- Body of a robot's control box, 450 wide, 300 high and 198.5 mm deep, open in front for a welded rim and a door. IP54, earthed, 200 a year.
- Datum: middle of the back, seen from the front; depths from the back's outside.
- On the back, M4: power supply at x −95 and controller at x 95, y −40 and 80; brake chopper at y 130, x 55 and 175; earth studs at (−27, −105) and (55, −110). Together 4.3 kg.
- Floor: feet, M8 at x ±148, depths 19 and 189; M16 cord grips at x −100, 75, 110 and an M20 socket at 15, depth 40.
- Roof: handle, M6 at x ±70, depth 100; earth stud, M4 at x 165, depth 140.
- Sides: 100 mm air openings at y 72, depth 62 left and 82 right. Cover screws, M3: left at depth 62, y 9 and 135; right at depth 143, y 22 and 122.
- Right side: hinges, M3 at y −110 and 90, depth 193.5.

A box with holes in five faces is easiest to cut flat, so all openings are lasered into one blank of 1.5 mm DC01 before folding. The four walls then fold up from the back with a 1.5 mm inner radius. Corner seams and reliefs are welded shut, which IP54 needs, and the case is powder-coated after welding.

Steel takes the welds and gives every earth stud a sound seat once the coat is removed under it. The walls are too thin for threads. Hinge and vent screws therefore get clinch nuts in 4.2 mm holes, and the M4, M6 and M8 screws pass through clearance holes of 4.5, 6.6 and 9 mm.

All cords enter through the floor, where mist doesn't settle: 16.2 mm holes for the grips and 20.3 mm for the socket. The air openings face each other high on the two sides, so air crosses the box above the middle. The 4.3 kg of units hang on the back, right between the folds that stiffen it.

The part in FreeCAD (millimetres):

```python
"""Control box case."""

import FreeCAD as App
import Part
from FreeCAD import Vector

G = 45  # profile grid
CART_Y = 21 * G / 2
CROSS_RAIL_Y = -280
SHEET_T, DOOR_DEEP, DOOR_GAP = 1.5, 16, 4
M8_HOLE = 9
GLAND_HOLE = 16.2
CLINCH_HOLE = 4.2
RELIEF, CORNER_GAP = 2.5 * SHEET_T, SHEET_T + 0.2
HINGE_SCREW = 8.5
SKID_PITCH = 296


class BOX:
    """Control box."""
    w, h, deep, front, hinge = 450, 300, 200, -481, 1
    back = front + DOOR_DEEP + DOOR_GAP + deep
    hinges = (-h / 3, h / 3)


SKID_BOLTS = (G / 2 - CART_Y, CROSS_RAIL_Y)
HANDLE_PITCH = 140
VENT_Y = 72
VENT_HOLE = 100
VENTS = {  # side, z, screws
    "Filter fan": (-1, 62, [(0, -63), (0, 63)]),  # on the left
    "Outlet filter": (1, 82, [(61, -50), (61, 50)]),  # on the right, hooked in at the back; both its screws lie toward the door
}
BOX_UNITS = {"Arm power supply": (-95, 20), "Robot controller": (95, 20)}
UNIT_SCREWS = 120
BOX_GLANDS = (-100, 75, 110)
BOX_GLAND_Z = 40
ARM_SOCKET_X = 15
CHOPPER_AT = (115, 130)
EARTH_AT, SOCKET_HOLE = (-27, -105), 20.3  # on the enclosures' backs
ARM_BOND_AT = (55, -110)
DOOR_EARTH_IN = 60
CASE_EARTH_IN = 60
CLEAR = {2: 2.2, 3: 3.4, 4: 4.5, 5: 5.5, 6: 6.6, 8: M8_HOLE}
X, Y, Z = Vector(1, 0, 0), Vector(0, 1, 0), Vector(0, 0, 1)


def sized(places, d):
    return [(x, y, d) for x, y in places]


def rounded(across, along, low, high, radius):
    """A block with its two lower edges along Y rounded."""
    block = Part.makeBox(across, along, high - low, Vector(-across / 2, -along / 2, low))
    edges = [e for e in block.Edges if abs(e.CenterOfMass.y) < 0.01 and abs(e.CenterOfMass.z - low) < 0.01]
    return block.makeFillet(radius, edges)


def folded(across, along, deep, thickness, radius):
    """A strip bent square into a base and two walls."""
    outer = rounded(across, along, 0, deep, radius + thickness)
    inner = rounded(across - 2 * thickness, along, thickness, deep, radius)
    return outer.cut(inner)


def tray(box, deep, holes, wall_holes):
    """A base with four folded walls; corner seams and reliefs are welded shut, the beads not drawn, simplified
    A wall hole is the way its wall faces, its place along it and above the base, and its width."""
    parts = []
    for across, along, turn in ((box.w, box.h, 0), (box.h, box.w, 90)):
        strip = [folded(across, along - 2 * RELIEF, deep, SHEET_T, SHEET_T)]
        for x in (-across / 2, across / 2 - SHEET_T):  # the walls meet at the corners
            strip.append(Part.makeBox(SHEET_T, along - 2 * CORNER_GAP, deep - RELIEF, Vector(x, CORNER_GAP - along / 2, RELIEF)))
        parts += [s.rotated(Vector(), Z, turn) for s in strip]
    pan = parts[0].multiFuse(parts[1:]).removeSplitter()

    cutters = [Part.makeCylinder(d / 2, SHEET_T, Vector(x, y, 0)) for x, y, d in holes]
    for way, along, z, d in wall_holes:
        run = Y if way.x else X
        at = Vector(way.x * box.w / 2, way.y * box.h / 2, z) + run * along
        cutters.append(Part.makeCylinder(d / 2, SHEET_T, at, -way))
    return pan.cut(cutters)


def case_holes(box):
    """Holes in the back and in the walls of an enclosure."""
    walls = [(X * box.hinge, y - 10 * box.hinge, box.deep + DOOR_GAP / 2 - HINGE_SCREW, CLINCH_HOLE) for y in box.hinges]
    walls.append((Y, box.hinge * (box.w / 2 - DOOR_EARTH_IN), box.deep - CASE_EARTH_IN, CLEAR[4]))
    walls += [(-Y, side * SKID_PITCH / 2, box.back - y, M8_HOLE) for side in (-1, 1) for y in SKID_BOLTS]
    walls += [(-Y, x, BOX_GLAND_Z, GLAND_HOLE) for x in BOX_GLANDS]
    walls += [(Y, side * HANDLE_PITCH / 2, box.deep / 2, CLEAR[6]) for side in (-1, 1)]
    walls.append((-Y, ARM_SOCKET_X, BOX_GLAND_Z, SOCKET_HOLE))
    for side, z, screws in VENTS.values():
        walls.append((X * side, VENT_Y, z, VENT_HOLE))
        walls += [(X * side, VENT_Y + up, z + on, CLINCH_HOLE) for on, up in screws]
    chopper = [(CHOPPER_AT[0] + side * UNIT_SCREWS / 2, CHOPPER_AT[1]) for side in (-1, 1)]
    units = [(x, y + side * UNIT_SCREWS / 2) for x, y in BOX_UNITS.values() for side in (-1, 1)]
    return sized([EARTH_AT, ARM_BOND_AT, *chopper, *units], CLEAR[4]), walls


result = tray(BOX, BOX.deep - SHEET_T, *case_holes(BOX))
Part.show(result)
```
